Motors go out singly by parcel, and a scratched shaft end comes back as a return. Design the throwaway protector that covers it.

Measured from the shaft's tip: the ground shaft is 22 mm across for 47 mm, then steps up to 28. An 8 mm wide key runs 36 mm back from the tip, and its top stands 14 mm from the axis. The motor's front plate begins 48.5 mm from the tip.

The protector must stay on through handling, come off by hand without tools, and leave no mark on the ground surface. It sees only warehouse and van. We need 30,000 a year, at a few cents each.

It has to be softer than the shaft and cheap, so I mould it in LDPE over a core pin, as a closed sleeve with a ridge over the key.

The hollow is 46.5 mm deep. When the shaft's tip meets the closed end, the mouth stops 0.5 short of the 28 mm step. The end is 1.5 mm thick, because a dropped parcel strikes there first; the side walls are 0.8.

The sleeve itself is loose, with 0.15 mm around the shaft at the closed end and half a degree of draft toward the mouth. Three slim ribs in the inner half do the holding. They rise toward the closed end until they bite 0.2 mm into the shaft's circle, so the guard slides on freely and grips only at the end of its travel. The ridge clears the key's top by at least 1.1 mm. A lead-in opens the mouth, and a 39 mm collar surrounds it.

The part in build123d (millimetres):

```python
"""Shaft guard. Its mouth lies at z = 0 and its closed end is up: the shaft's tip comes to z = 46.5, with the key toward +X."""

from math import radians, tan
from build123d import *

shaft_d = 22
key_w = 8
draft = 1
guard_collar_d, guard_cone_d, guard_cone_h, guard_len, guard_end, guard_ridge = 39, 31, 3, 46.5, 1.5, 15
guard_wall, guard_draft, guard_play, guard_grip, guard_rib = 0.8, 0.5, 0.15, 0.2, 0.8
DOWN = (Align.CENTER, Align.CENTER, Align.MAX)
UP = (Align.CENTER, Align.CENTER, Align.MIN)


def lean(height, angle=draft):
    return height * tan(radians(angle))


def ring_section(points, rounded=(), radius=1):
    """A section (radius, height) to revolve about Z, with the listed corners rounded."""
    with BuildSketch(Plane.XZ, mode=Mode.PRIVATE) as section:
        with BuildLine():
            Polyline(*points, close=True)
        make_face()
        if rounded:
            fillet([v for v in section.vertices() if any(abs(v.X - x) + abs(v.Y - y) < 1e-6 for x, y in rounded)], radius)
    return section.sketch


def guard_body(grow):
    """The guard's hollow, or with grow its outside: a sleeve with a ridge over the key."""
    flare = lean(guard_len, guard_draft) + grow + guard_play
    length, reach = guard_len + (guard_end if grow else 0), guard_ridge + flare
    with BuildPart(mode=Mode.PRIVATE) as body:
        with BuildSketch():
            with Locations((reach / 2, 0)):
                RectangleRounded(reach, key_w + 0.4 + 2 * flare, 0.6 + grow)
        extrude(amount=length, taper=guard_draft)
        Cone(shaft_d / 2 + flare, shaft_d / 2 + flare - lean(length, guard_draft), length, align=UP)
    return body.part


def guard_room():
    """The hollow with its lead-in, less three ribs that rise toward the closed end and grip the shaft"""
    with BuildPart(mode=Mode.PRIVATE) as room:
        add(guard_body(0))
        with Locations((0, 0, guard_len)):
            with PolarLocations(shaft_d / 2 - guard_grip + guard_rib, 3, 60):
                Cone(0.1, guard_rib, guard_len / 2, align=DOWN, mode=Mode.SUBTRACT)
        Cone(shaft_d / 2 + 2 * guard_wall, shaft_d / 2, guard_cone_h / 2, align=UP)
    return room.part


with BuildPart() as guard:
    add(guard_body(guard_wall))
    r = shaft_d / 2 + guard_wall
    revolve(ring_section([(0, 0), (guard_collar_d / 2, 0), (guard_collar_d / 2 - 0.1, guard_wall), (guard_cone_d / 2, guard_wall + 0.4), (r, guard_cone_h), (0, guard_cone_h)]), Axis.Z)
    add(guard_room(), mode=Mode.SUBTRACT)

result = guard.part
```
